We need a shelf under a wafer carrier's docking slide and drawer, 20 a year. Datum: the face of the upright port plate, the carrier's middle line, and the shelf's top. Sideways, minus is to the right as you face the port plate from the shelf.

The port plate holds the shelf by three M6 screws at 0 and ±100, 10 below the top. A leg with an M6 thread in its end supports it from below, 322 out on the middle line. The slide is screwed on with M5 screws at 109 and 295 out, ±42 sideways. A small hook unit uses M4 screws at 26 out, −13, and at 52 out, −31. Leads are taped down near the leg, about 100 to the negative side.

With the drawer out, 25 kg may hang 629 from the port plate. The cabinet's skin is 440 out. Clean air, no loose coating.

The drawer's load hangs 307 mm outside the leg, so the shelf must resist being levered up at the port plate. 25 kg gives 245 × 0.307 = 75 N m, and the port screws share an upward force of 75 / 0.322 = 234 N.

A flat aluminium plate of 342 × 260 × 20 mm does this. Bending is about 75 N m / 17.3 cm³ = 4 MPa, so strength does not set the thickness. The edge screws do: M6 threads in the middle of a 20 mm edge have 7 mm of metal above and below.

The width takes the outer screws at ±100 mm and leaves a landing for the leads. The plate is routed to outline, then drilled and tapped in a jig, and left unpainted. The leg's screw head is sunk 7 mm, so nothing stands up where the leads run.

The part in CadQuery (millimetres):

```python
"""Port shelf.

The origin is on the carrier's middle line and the shelf's top, 167 out from the
port plate's face, which lies at x = 167. Out is -X, and sideways is Y.
"""

import cadquery as cq

PITCH = {4: 0.7, 5: 0.8, 6: 1}
CLEARANCE = {6: 6.6}
CAP_HEAD = {6: 10}  # across


def pm(half, centre=0):
    """Two places, half to each side of centre."""
    return centre - half, centre + half


def row(count, pitch, centre=0):
    return tuple(centre + (k - (count - 1) / 2) * pitch for k in range(count))


FOUP_X, FOUP_STROKE = -440, 70
PORT_X = FOUP_X + 166
PORT_PLATE_X = (PORT_X + 1, PORT_X + 13)
PORT_LEG_X = -595

# A bought guided slide along its x axis, between two end caps.
SLIDE_CARRIAGE, SLIDE_WIDTH = 100, 100
SLIDE_HALF = (FOUP_STROKE + SLIDE_CARRIAGE) / 2 + 16

SHELF_END = PORT_PLATE_X[0] - FOUP_X
PORT_SHELF_SCREWS = [(y, -10) for y in row(3, 100)]
PORT_LEG_SCREW = (PORT_LEG_X - FOUP_X, 0)
DOCK_BODY_SCREWS = [
    (x, y)
    for x in pm(SLIDE_HALF - 8, -FOUP_STROKE / 2)
    for y in pm(SLIDE_WIDTH / 2 - 8)
]
HOOK_SCREWS = [(128 + x, -5 + y) for x, y in zip(pm(13), pm(9, -17))]


def tap(face, points, m, length, grip):
    """Threads that go two pitches past each screw, and the core drill three more."""
    pitch = PITCH[m]
    holes = face.pushPoints(points)
    thread = holes.circle(m / 2).extrude(-(length - grip + 2 * pitch))
    core = holes.circle(round(m - pitch, 1) / 2).extrude(-(length - grip + 5 * pitch))
    return thread.union(core)


top = cq.Workplane("XY")
end = cq.Workplane("YZ", origin=(SHELF_END, 0, 0))

result = (
    cq.Workplane("XY", origin=(-175, 0, -20))
    .box(SHELF_END + 175, 2 * 130, 20, centered=(False, True, False))
    .faces(">Z")
    .workplane(origin=(0, 0, 0))
    .pushPoints([PORT_LEG_SCREW])
    .cboreHole(CLEARANCE[6], CAP_HEAD[6] + 1, 7)
    .cut(tap(end, PORT_SHELF_SCREWS, 6, 20, 5))
    .cut(tap(top, DOCK_BODY_SCREWS, 5, 25, 17))
    .cut(tap(top, HOOK_SCREWS, 4, 45, 36))
)
```
